A 230 kg laboratory machine is lifted by three eye bolts, each screwed into the top of a steel frame post. Design the piece inside the post that takes the bolt. Take the post's top end as z = 0: the post is square tube, 25 mm outside and 21 mm inside, with 1 mm inside corner radii, and M4 screws cross it at z = −50. The M10 eye bolt has 17 mm of thread and comes down the post's axis through up to 4 mm of cover sheet lying on the post. Slings rarely share evenly, so count on two bolts carrying everything: 1.13 kN each. The frame is mild steel, welded and then painted. Thirty are needed a year.

The plug has to become part of the post, so it is the same weldable steel, S235, and is welded into the open end. It is a 20.7 mm square, which leaves 0.15 mm a side in the 21 mm tube. Its corners have a 2 mm radius, so they clear the tube's 1 mm inside corners without filing.

It is 20 mm thick. After 4 mm of sheet, 13 mm of the bolt's thread is left to engage, and the bolt can't bottom because the M10 thread runs right through. The plug ends 30 mm above the cross screws. The pull on the bolt is 1,130 N / 58 mm² = 19 MPa.

The plug's top is flush with the post's end, so its weld has to lie below that. A bead on square edges would hold the cover sheet off the post, and grinding it flat would take away most of what carries the machine. The plug's four top edges therefore have a 2 mm chamfer at 45°, which is filled with weld and ground flush. Along the four straight sides that gives 67 mm of weld with a 2 mm throat, if it is fused down to the root, and 1,130 N / 134 mm² = 8.4 MPa.

The outline is laser-cut from 20 mm plate, and the thread is drilled and tapped. Sides cut in plate this thick can be a few tenths of a millimetre out of size or square, more than the 0.15 mm gap, so they are ground until the plug slides into its post. The top edges are chamfered after that. If the tube has a weld seam inside, it is filed off over the top 20 mm. It is painted with the frame, with the thread kept clear.

The part in CadQuery (millimetres):

```python
"""Lifting plug. Welded into a post's top; an eye bolt screws into it through the roof"""

import cadquery as cq

TUBE = 25
TUBE_WALL = 2
LIFTING_PLUG = (TUBE - 2 * TUBE_WALL - 0.3, 20)
EYE_BOLT = 10
WELD = 2  # chamfer on the top edges, filled with weld and ground flush

side, high = LIFTING_PLUG
# An oversize block carries the four flat bevels past the plug's rounded corners
bevels = (
    cq.Workplane("XY")
    .box(side + 2, side + 2, high, centered=(True, True, False))
    .faces(">Z")
    .edges()
    .chamfer(WELD + 1)
)
result = (
    cq.Workplane("XY")
    .box(side, side, high, centered=(True, True, False))
    .edges("|Z")
    .fillet(2)
    .intersect(bevels)
    .faces(">Z")
    .workplane()
    .hole(EYE_BOLT)
    .translate((0, 0, -high))
)
```
